- Covers a model car's foam bumper and holds it down. The foam must always strike a wall first.
- Datum: the middle one of three upright M3 posts, which stand in a row across the car at 42 mm spacing. Their tops are level with the foam, 20 mm above the floor plate.
- Foam outline: 134 mm wide, with its front edge 12 mm ahead of the posts and its outer ends rounded at 18 mm radius. Its back edge lies 6 mm behind the posts, and from 49 mm out it rakes forward by 8 degrees to clear the steered tyres. In the middle a tongue 73 mm wide reaches back to 16 mm.
- Loads: a wall at 1.15 m/s with 1.4 kg behind it; the whole car lifted by one end of this part, 14 N.
- Students handle its edges.
- 2,000 a year.

The foam needs a flat cover that stays behind its front. A laser-cut plate of 2 mm aluminium 5052-H32 does that without tooling, and anodising protects it.

The plate follows the foam, but its ends have a radius of 13.5 mm instead of 18. So it stands back 4.5 mm at the front and sides, and the foam can give that much before metal meets the wall. At the back it shares the foam's edge, rake and tongue, so it adds nothing on the tyres' side.

Lifting by one end is the worst bending: 14 N × 20.5 mm from the tip to the outer post is 287 N mm. Across that 3.4 mm hole about 10.1 mm of metal remains, with its rims broken a section of 6.4 mm³, so the stress is 45 MPa. The plate springs back.

The inner corners beside the tongue have a 6 mm radius, and the outer corners are rounded by 1 mm for the hands. That rounds the outline only: the laser leaves the rims of both faces sharp, with a burr on them that can cut a student. So they are deburred all round, the holes' too, and broken by 0.3 mm before the plate is anodised.

The model, in FreeCAD:

```python
"""Bumper plate."""

import math
import FreeCAD as App
import Part
from FreeCAD import Vector

SHEET = 2
M3_CLEAR = 3.4
BUMPER_PITCH = 42
BUMPER_HOLES = [(x, 0) for x in (-BUMPER_PITCH, 0, BUMPER_PITCH)]
BUMPER_CORNER_X = 49
BUMPER_BACK = 6
BUMPER_PLATE_R = 13.5
BUMPER_TONGUE_W, BUMPER_TONGUE_Y, BUMPER_NOTCH_R = 73, 16, 6
BUMPER_RAKE = 8  # degrees: the ends fall away from the tyres at full lock
EDGE_BREAK = 0.3  # by deburring, after the laser has cut bumper_shape and before anodising


def both_sides(points):
    return points + [(-x, y) for x, y in reversed(points)]


def bumper_shape(radius, hole):
    def on_end(degrees):
        a = math.radians(degrees)
        return (BUMPER_CORNER_X + radius * math.cos(a), BUMPER_BACK + radius * math.sin(a))

    back = [
        on_end(-BUMPER_RAKE),
        (BUMPER_CORNER_X, BUMPER_BACK),
        (BUMPER_TONGUE_W / 2, BUMPER_BACK),
        (BUMPER_TONGUE_W / 2, BUMPER_TONGUE_Y),
    ]
    points = [Vector(x, y, 0) for x, y in both_sides(back)]
    mid_x, mid_y = on_end(-(90 + BUMPER_RAKE) / 2)
    front_y = BUMPER_BACK - radius
    right = Vector(BUMPER_CORNER_X, front_y, 0)
    left = Vector(-BUMPER_CORNER_X, front_y, 0)

    edges = [
        Part.makeLine(left, right),
        Part.Arc(right, Vector(mid_x, mid_y, 0), points[0]).toShape(),
    ]
    edges += Part.makePolygon(points).Edges
    edges.append(Part.Arc(points[-1], Vector(-mid_x, mid_y, 0), left).toShape())
    shape = Part.Face(Part.Wire(edges)).extrude(Vector(0, 0, SHEET))

    corners = [e for e in shape.Edges if abs(e.CenterOfMass.z - SHEET / 2) < 0.1]
    notches = [e for e in corners
               if abs(e.CenterOfMass.y - BUMPER_BACK) < 0.1
               and abs(e.CenterOfMass.x) < BUMPER_CORNER_X - 1]
    shape = shape.makeFillet(BUMPER_NOTCH_R, notches)

    corners = [e for e in shape.Edges if abs(e.CenterOfMass.z - SHEET / 2) < 0.1]
    tips = [e for e in corners
            if e.CenterOfMass.y > BUMPER_TONGUE_Y - 0.1
            or abs(e.CenterOfMass.x) > BUMPER_CORNER_X + 1]
    shape = shape.makeFillet(1, tips)

    for x, y in BUMPER_HOLES:
        shape = shape.cut(Part.makeCylinder(hole / 2, SHEET + 2, Vector(x, y, -1)))
    return shape


plate = bumper_shape(BUMPER_PLATE_R, M3_CLEAR)
rims = [e for e in plate.Edges if abs(e.CenterOfMass.z - SHEET / 2) > SHEET / 2 - 0.01]
plate = plate.makeChamfer(EDGE_BREAK, rims)  # the rims of both faces

result = plate
Part.show(result)
```
